Design the outlet connection that joins the base of a turbomolecular vacuum pump to its backing hose, 2,000 a year, for air, nitrogen, helium and solvent traces at about 3 mbar and a bake-out at 80 °C. The die-cast aluminium base offers a flat pad about 25 mm wide; inward from it come an O-ring recess 21.2 mm across and 1.55 mm deep for a ring of 17 mm bore and 2 mm cord, then an M16 x 1 thread to 8 mm depth, then an open room. The hose ends in a KF16 flange with a centring ring and clamp, so the outer end needs a rim 30 mm across and 3 mm thick with a 15 degree back, and a recess 17.2 mm across and 2.5 mm deep; there is free room 44 mm across and 40 mm out from the pad, and the fitter tightens the piece with a spanner.

This is an adapter from an M16 port to a KF16 hose. I turn it from 304 bar and mill two flats. Stainless steel resists the solvent without a coating, and its sealing face marks less easily than aluminium when hoses are changed.

The bore is 11 mm. At the thread's root, about 14.6 mm across, that leaves a wall of 1.8 mm. The stem is 9 mm long and so uses the port's full depth. Its first 1 mm is plain and lies inside the O-ring recess, so the collar can reach the pad.

The collar is 27 mm across and 6 mm high, with flats 24 mm apart for the spanner. Even at the flats it covers 1.4 mm of metal beyond the 21.2 mm recess. Seated there, it squeezes the O-ring by 0.45 of 2 mm, or 22.5%.

Between the collar and the flange's sloping back, 13.7 mm of 20 mm tube leaves room for the clamp.

CAD program (FreeCAD, mm):

```python
"""Exhaust stub."""

from math import radians, tan

import FreeCAD as App
import Part
from FreeCAD import Vector

PITCH = {3: 0.5, 4: 0.7, 5: 0.8, 6: 1, 8: 1.25, 16: 1}
STUB_L, STUB_THREAD_L, STUB_BORE_R, STUB_COLLAR_R, STUB_COLLAR_H, STUB_FLATS = 24, 9, 5.5, 13.5, 6, 24
KF_R, KF_RIM, KF_RECESS_R, KF_RECESS, KF_TUBE_R, KF_BACK = 15, 3, 8.6, 2.5, 10, 15  # KF16 flange, ISO 2861
STUB_OUTSIDE = [
    (STUB_COLLAR_R, 0), (STUB_COLLAR_R, STUB_COLLAR_H), (KF_TUBE_R, STUB_COLLAR_H),
    (KF_TUBE_R, STUB_L - KF_RIM - (KF_R - KF_TUBE_R) * tan(radians(KF_BACK))), (KF_R, STUB_L - KF_RIM), (KF_R, STUB_L)]
STUB_INSIDE = [(KF_RECESS_R, STUB_L), (KF_RECESS_R, STUB_L - KF_RECESS), (STUB_BORE_R, STUB_L - KF_RECESS)]


def turned(section):
    points = [Vector(r, 0, z) for r, z in section]
    face = Part.Face(Part.makePolygon(points + points[:1]))
    return face.revolve(Vector(0, 0, 0), Vector(0, 0, 1), 360)


def threaded_stem(d, length):
    """Half section of a thread below z = 0, from its tip to its head."""
    root = d / 2 - 0.72 * PITCH[d]
    return [(root, -length), (d / 2, d / 2 - root - length), (d / 2, 0)]


stub = turned([*threaded_stem(16, STUB_THREAD_L), *STUB_OUTSIDE, *STUB_INSIDE, (STUB_BORE_R, -STUB_THREAD_L)])
for x in (STUB_FLATS, -STUB_FLATS):
    corner = Vector(x - STUB_FLATS / 2, -STUB_FLATS / 2, 0)
    stub = stub.cut(Part.makeBox(STUB_FLATS, STUB_FLATS, STUB_COLLAR_H, corner))

result = stub
Part.show(result)
```
